A beech bar separates the checker pocket from the playing field in each half of a backgammon case. It needs a covering that matches the leather-covered walls and stands up to checkers rubbing along it.

The bar is 11 mm wide, 27 mm high and 479.2 mm long, its long edges rounded by 1 mm. It is glued to the floor between two covered walls 480 mm apart. Heights count from that floor. The rim of the half is at 28.5 mm, and nothing may stand above it, as the other half's divider comes down opposite. The pocket lining and the field butt against the two sides, with their tops at 2 mm.

From the bare bar to the front wall is 47 mm, and 44 mm checkers must drop in freely. Yearly need: 600.

Only the top and the two sides of the bar can be seen, so the cover is a simple strip of 1 mm leather folded into a U. It is cut flat, about 66 mm wide, and glued over the bar.

The thickness suits both limits. The top comes to 28 mm, half a millimetre below the rim, and the pocket stays 46 mm wide for a 44 mm checker. The folds have a 2 mm outer radius and lie on the bar's rounded edges, so the leather isn't creased over a sharp corner.

No raw edge needs finishing. The lower edges end on the floor, behind 2 mm of lining and field. The strip is 480 mm long, slightly longer than the bar, so its ends butt against the walls and close the gap there.

The part in CadQuery (millimetres):

```python
"""Divider cover."""

import cadquery as cq

LENGTH = 510
WALL = 15
SKIN = 1
FOLD = 2 * SKIN  # outer radius of a fold
INSIDE = LENGTH - 2 * WALL
DIVIDER = 13
DIVIDER_H = 28
width = DIVIDER
length = INSIDE
height = DIVIDER_H

inner = (
    cq.Workplane("XY")
    .box(width - 2 * SKIN, length, height - SKIN, centered=(True, True, False))
    .edges("|Y and >Z")
    .fillet(SKIN)
)

result = (
    cq.Workplane("XY")
    .box(width, length, height, centered=(True, True, False))
    .edges("|Y and >Z")
    .fillet(FOLD)
    .cut(inner)
)
```
